We need the plate that stops a removable lashing anchor on the rim of a trailer's stake pocket and passes the pull from the ring's saddle to the stem below.

Take the plate's centre as datum, x along the trailer. The pocket's mouth is 95.3 mm in x by 41.3 mm in y, with walls of 4.8 to 6.4 mm. Below sits the stem, a steel channel 88.5 x 38 mm outside with 6 mm walls, centred on the datum. It can shift in the pocket by 3.4 mm either way in x and 1.65 mm in y. On top stands the saddle, 60 mm long in x, its two feet from 15.0 to 23.5 mm either side of centre in y.

The pull is 24 kN upwards. You have 10 mm of height above the rim. It lives outdoors in road salt. 20,000 a year.

The plate must stay on the rim wherever the stem sits. I make it 114 x 64 mm. With the stem hard over, it still laps the pocket's edge by 6 mm in x and 9.7 mm in y, more than the thinner wall's thickness.

The width also leaves a land for welding. A 6 mm fillet outside each saddle foot ends 29.5 mm from centre, 2.5 mm short of the edge.

The saddle's ends stop 8.25 mm short of the stem's inner faces, so the pull crosses only a short stretch of bare plate. Its bending needs testing. I use 6 mm S355, which welds readily and matches the stem's wall.

A flat rectangle with no holes is one press stroke from strip. The corners are rounded to 3 mm, half the thickness, which suits the blanking tool and leaves no sharp point at the bed. It is tumbled, then powder coated after welding.

The model, in CadQuery:

```python
"""Cap plate. The brief's x runs along Y here, and its y along X; the origin is the centre of the underside."""

import cadquery as cq

PLATE_L = 114
PLATE_W = 64
PLATE_T = 6
PLATE_CORNER_R = 3

result = (
    cq.Workplane("XY")
    .rect(PLATE_W, PLATE_L)
    .extrude(PLATE_T)
    .edges("|Z")
    .fillet(PLATE_CORNER_R)
)
```
